We need the right-hand main beam of a robot's floor track, 1,500 a year. Measure from the bed's near end, the floor and the track's centreline.

The bed is 3,280 long. Four sleepers, 120 wide with tops at 20 high, cross under it at 60, 1,113, 2,167 and 3,220. A rail pad lies on the beam at 100 high, from 160 to 230 out, with the rail's middle at 214. Cross beams rest on both ends.

Deck panels overlap its top as far as 152 out. They need M6 threads at 141 out: fifteen, from 191 on, 207 apart. A side cover lies against its outer face at 320 and needs M5 threads 82 high, at 50, 563, 1,077 and 1,590, and again 1,640 further on.

The rail brings up to 6 kN, shared by two guide blocks 800 apart. Drinks get spilled on it.

The heights leave 80 mm between sleepers and pad, and the load has to cross 1,053 mm from sleeper to sleeper. A closed box does that with little steel and also resists the twist from a rail that isn't quite over its middle.

I take a cold-formed S235 box, 200 × 80 × 6 mm, lying flat. One block in mid-span brings 3 kN, so the beam sags 3,000 × 1,053³ / (48 × 210,000 × 3.5 million) = 0.1 mm, not counting the local give of its top wall.

The 200 mm width reaches from the cover's face at 320 in to 120, so the deck's edge overlaps the beam by 32 mm. It rests on the 20 mm of flat beyond the rounded corner, where its screws stand too. The 6 mm wall gives an M6 screw six full turns, so all 23 threads are tapped straight through and need no nuts inside.

The section is sawn to 3,280 mm, drilled and tapped, then painted together with the welded bed.

The model, in build123d:

```python
"""Rack beam. x counts from the track's centreline and z from the floor, but y = 0 lies 950 in from the bed's near end."""

from math import radians, tan
from typing import NamedTuple
from build123d import *

PITCH = {3: 0.5, 4: 0.7, 5: 0.8, 6: 1, 8: 1.25, 10: 1.5, 12: 1.75, 16: 2}
DRILL_POINT = 140
BED_Y = (-950, 2330)
SLEEPER = (120, 20)
BEAM = (200, 80, 6)
BEAM_X = 220
BEAM_COVER_SCREWS = 4
BEAM_COVER_SCREW_Z = 82
DECK_X = (-191, 152)
DECK_PANELS = 3
DECK_PITCH = 207
DECK_ROWS = 5


def sign(value):
    return 1 if value > 0 else -1


def level(axis, height):
    """The plane at a height along "X" (it counts y, z), "Y" (x, z), "Z" (x, y), or over a slanted plane."""
    if isinstance(axis, Plane):
        return axis.offset(height)
    return {"X": Plane.YZ, "Y": Plane.XZ, "Z": Plane.XY}[axis].offset(-height if axis == "Y" else height)


def spot(axis, at, height):
    return level(axis, height).from_local_coords((*at, 0))


def along(axis):
    return spot(axis, (0, 0), 1) - spot(axis, (0, 0), 0)


def facing(axis, at, height, way=1):
    """A place on that plane, with z along the axis or against it."""
    return Plane(spot(axis, at, height), level(axis, 0).x_dir, along(axis) * way).location


def chamfered(profile):
    """The (r, z) corners of a turned profile given as (d, z) or (d, z, chamfer)."""
    points, out = [Vector(p[0] / 2, p[1]) for p in profile], []
    for k, (given, point) in enumerate(zip(profile, points)):
        neighbours = points[k - 1], points[(k + 1) % len(points)]
        out += [point + (n - point).normalized() * given[2] for n in neighbours] if len(given) > 2 else [point]
    return [(p.X, p.Y) for p in out]


def half_section(profile, radius=0):
    with BuildSketch(Plane.XZ) as sketch:
        with BuildLine():
            Polyline(*chamfered(profile), close=True)
        make_face()
        if radius:
            fillet(sketch.vertices().filter_by(lambda v: v.X > 0 and abs(v.Y - profile[0][1]) > 1e-6), radius)
    return sketch.sketch


def turned(profile, radius=0):
    with BuildPart() as body:
        revolve(half_section(profile, radius), Axis.Z)
    return body.part


class Holes(NamedTuple):
    """Holes from the height top to the height floor: "drill", "tap", "ream", "spot" (milled, flat floor), "seat" (finished, with a lead-in)
    or "flare" (the 30 degree lead-in at a seat's far end)."""
    axis: object
    at: list
    d: float
    top: float
    floor: float
    kind: str = "drill"
    fine: float = 0  # the pitch of a fine thread

    def pitch(self):
        return self.fine or PITCH[self.d]

    def places(self):
        return [facing(self.axis, at, self.top, sign(self.top - self.floor)) for at in self.at]

    def drilled(self):
        """The drill's diameter and the depth of its full diameter."""
        depth = abs(self.top - self.floor)
        if self.kind == "tap":
            return round(self.d - self.pitch() + 0.01, 1), depth + 2.5 * self.pitch()
        return (self.d - 0.2, depth + 1) if self.kind == "ream" else (self.d, depth)

    def cutters(self):
        depth, (drill, deep) = abs(self.top - self.floor), self.drilled()
        if self.kind == "flare":
            return [place * turned([(0, 0), (self.d, 0), (self.d + 2 * depth * tan(radians(30)), -depth), (0, -depth)]) for place in self.places()]
        mouth = [(self.d + 1.2, 0), (self.d, -0.6)] if self.kind == "seat" else [(self.d, 0)]
        pilot = [(drill, -depth), (drill, -deep)] if drill < self.d else []
        point = 0 if self.kind in ("seat", "spot") else drill / 2 / tan(radians(DRILL_POINT / 2))
        shape = turned([(0, 0), *mouth, (self.d, -depth), *pilot, (0, -deep - point)])
        return [place * shape for place in self.places()]


def machine(cuts):
    """Takes the named features out of the part that is being built."""
    for cut in cuts.values():
        add(cut.cutters(), mode=Mode.SUBTRACT)


BEAM_TOP = SLEEPER[1] + BEAM[1]
BED_LONG, BED_MIDDLE = BED_Y[1] - BED_Y[0], sum(BED_Y) / 2
DECK_Y = [BED_MIDDLE + (k - (DECK_PANELS - 1) / 2) * DECK_ROWS * DECK_PITCH for k in range(DECK_PANELS)]
DECK_SCREWS = [(x, (k - (DECK_ROWS - 1) / 2) * DECK_PITCH) for x in (DECK_X[0] + 14, DECK_X[1] - 11) for k in range(DECK_ROWS)]
BEAM_SIDE = BEAM_X + BEAM[0] / 2
BEAM_COVER_HOLES = [(BED_Y[0] + 50 + k * (BED_LONG / 2 - 100) / (BEAM_COVER_SCREWS - 1), BEAM_COVER_SCREW_Z) for k in range(BEAM_COVER_SCREWS)]


def box_section(wide, high, wall):
    """Cold-formed to EN 10219."""
    with BuildSketch() as section:
        RectangleRounded(wide, high, 2 * wall)
        RectangleRounded(wide - 2 * wall, high - 2 * wall, wall, mode=Mode.SUBTRACT)
    return section.sketch


def beam_cuts(side):
    deep = BEAM[2] + 2
    return {"deck screws": Holes("Z", [(x, middle + y) for middle in DECK_Y for x, y in DECK_SCREWS if sign(x) == side], 6, BEAM_TOP, BEAM_TOP - deep, "tap"),
            "cover screws": Holes("X", [(y + k * BED_LONG / 2, z) for k in (0, 1) for y, z in BEAM_COVER_HOLES], 5, side * BEAM_SIDE, side * (BEAM_SIDE - deep), "tap")}


def point(place, *local):
    return [round(v, 4) for v in (place * Pos(*local)).position]


side = 1

with BuildPart() as tube:
    extrude(level("Y", BED_Y[1]) * Pos(side * BEAM_X, BEAM_TOP - BEAM[1] / 2) * box_section(*BEAM), BED_LONG)
    machine(beam_cuts(side))

result = tube.part
```
